This link stops a cabinet door at 98 degrees. One end turns on a bracket on the door; the other carries a 3.94 mm pin that slides along a slot in a fixed rail.

Measure from the door's hinge axis. With the door shut, the bracket's 4.3 mm hole is 91 mm to the right and 51 mm behind. The slot runs left to right, 61 mm behind the axis. Its end halts the pin's centre 168.2 mm to the right, which must happen at 98 degrees. The shut link has to lie within the doorway, 52 to 316 mm right of the axis.

The bracket is above and the rail below, both 2.66 mm thick, with 4.26 mm between them. A 0.8 mm washer goes on each side of the link.

A hand may push the open door on with 40 N, 367 mm from its axis; the link then pulls with a 91 mm lever. Hands reach in over it with thin gloves. 1,500 a year.

The two door positions fix the length. At 98 degrees the door's joint has swung to 37.8 mm right of the axis and 97.2 mm in front of it, so the link must span √(130.4² + 158.2²) = 205 mm to the stopped pin.

The pull is 40 x 367/91 = 161 N. Bracket and rail sit on opposite faces, so it also bends the link. At the pin hole that gives 161/(7.8 x 2.66) + 161 x 3.46/(7.8 x 2.66²/6) = 68 MPa, modest for DC01.

A flat bar does the job: 12 mm wide with round ends, laser cut from 2.66 mm sheet, which fills the space left between the washers. One end has a 4 mm hole for a pressed-in M4 stud that turns in the bracket. The other has a 4.2 mm hole for the pin. As drawn, the stud's centre is only 6 mm from the bar's long edges, 1.2 mm less than the 7.2 mm or so that a self-clinching M4 stud needs; the edge would bulge and the stud hold less well. The bar must be widened to 15 mm before it is made. Tumbling takes the sharp edges off, because gloves pass over it. It is then powder coated black.

CAD program (build123d, mm):

```python
"""Stay, drawn where it lies in the cabinet with the door shut.

The door's hinge axis stands at PIVOT, not at the origin; x runs right, y to the back and z up.
"""

import math
from build123d import *

CUT = Mode.SUBTRACT
THICK = 2.66
PIVOT = (-176, -44)
PIN_D = 4
HINGE_Z = (295, 465)
STAY_AT = (-85, 7)
STAY_L = 205
STAY_W = 12
STAY_Y = 17
STAY_Z = HINGE_Z[0]


def stay_x(angle):
    """Where the stay's pin stands in its slot, with the door open by an angle."""
    eye = Vector(PIVOT) + (Vector(STAY_AT) - Vector(PIVOT)).rotate(Axis.Z, -angle)
    return eye.X + math.sqrt(STAY_L**2 - (STAY_Y - eye.Y) ** 2)


def oblong(start, end, r):
    """A bar or slot with round ends about two points."""
    a, b = Vector(start), Vector(end)
    along = (b - a).normalized() * r
    across = Vector(0, 0, 1).cross(along)
    return [(p.X, p.Y, *corner) for p, corner in ((a - across, [0]), (b - across, [0]), (b + along, []), (b + across, [0]), (a + across, [0]), (a - along, []))]


def outline(points, grow=0):
    """A face through corners (x, y, radius); a point without a radius is the middle of an arc."""
    if sum(p[0] * q[1] - p[1] * q[0] for p, q in zip(points, points[1:] + points[:1])) < 0:
        points = points[:1] + points[:0:-1]
    ring = points + points[:1]
    wire = Wire([Edge.make_line(p[:2], q[:2]) if len(q) == 3 else Edge.make_three_point_arc(p[:2], q, ring[k + 2][:2])
                 for k, (p, q) in enumerate(zip(ring, ring[1:])) if len(p) == 3])
    face = Face(wire.offset_2d(grow, Kind.INTERSECTION) if grow else wire)
    for x, y, r in (p for p in points if len(p) == 3 and p[2]):
        face = face.fillet_2d(r + grow, [face.vertices().sort_by_distance((x, y, 0))[0]])
    return face


def slab(points, z0, z1, plane=Plane.XY, grow=0):
    return Solid.extrude(plane.offset(z0) * outline(points, grow), plane.z_dir * (z1 - z0))


def holes(places, d, long=16):
    return [p * Solid.make_cylinder(d / 2, long, Plane.XY.offset(-long / 2)) for p in places]


def sheet(parts, *cuts):
    """One blank: its panels and flanges, less the openings and holes."""
    with BuildPart() as part:
        add(parts)
        for cut in cuts:
            add(cut, mode=CUT)
    return part.part


def clear(*names, d=4.5):
    return holes([p for name in names for p in PLACES[name]], d, 14)


def seats(host):
    """The holes of what is pressed into a piece."""
    return [hole for name, (where, d) in PRESSED_IN.items() if where == host for hole in holes(PLACES[name], d, 8)]


P = PLACES = {name: [Pos()] for name in ("Plinth", "Socket panel", "Deck", "Front plate", "Right wall", "Left wall", "Roof", "Back plate", "Slider guide", "Mast", "Camera arm",
                                         "Camera channel", "Door plate", "Tray", "Drawer plate", "Cover", "Reflector", "UV glass", "Glass frame", "Glass pad", "Glass joint",
                                         "Sill rail", "Jamb plate", "Stay", "Stay bracket", "Front bead", "Rear bead", "Floor bead")}
PRESSED_IN = {  # the piece that each is pressed into, and its hole
    "Foot nut": ("Plinth", 8.7), "Plinth nut": ("Plinth", 5.4), "Earth stud": ("Plinth", 4), "Board standoff": ("Socket panel", 4.2), "Inlet nut": ("Socket panel", 4.2),
    "Shelf nut": ("Socket panel", 5.4), "Shelf mount": ("Socket panel", 5.4), "Panel stud": ("Socket panel", 4), "Clip standoff": ("Deck", 7.1), "Deck stud": ("Deck", 4),
    "Front nut": ("Front plate", 5.4), "Wall nut": ("Wall", 5.4), "Switch standoff": ("Right wall", 4.2), "Wall mount": ("Right wall", 5.4), "Roof nut": ("Roof", 5.4),
    "Back nut": ("Back plate", 5.4), "Back mount": ("Back plate", 5.4), "Mast nut": ("Mast", 5.4), "Knob nut": ("Camera arm", 8.7), "Guide stud": ("Camera arm", 6),
    "Door nut": ("Door plate", 4.2), "Stay stud": ("Stay", 4), "Drawer nut": ("Drawer plate", 4.2),
    "Tray nut": ("Tray", 5.4), "Cut-out nut": ("Tray", 4.2), "Tray mount": ("Tray", 5.4), "Reflector standoff": ("Tray", 7.1), "Tray stud": ("Tray", 4)}

ends = STAY_AT, (stay_x(0), STAY_Y)

result = sheet(slab(oblong(*ends, STAY_W / 2), STAY_Z, STAY_Z + THICK), seats("Stay"), clear("Stay pin", d=PIN_D + 0.2))
```
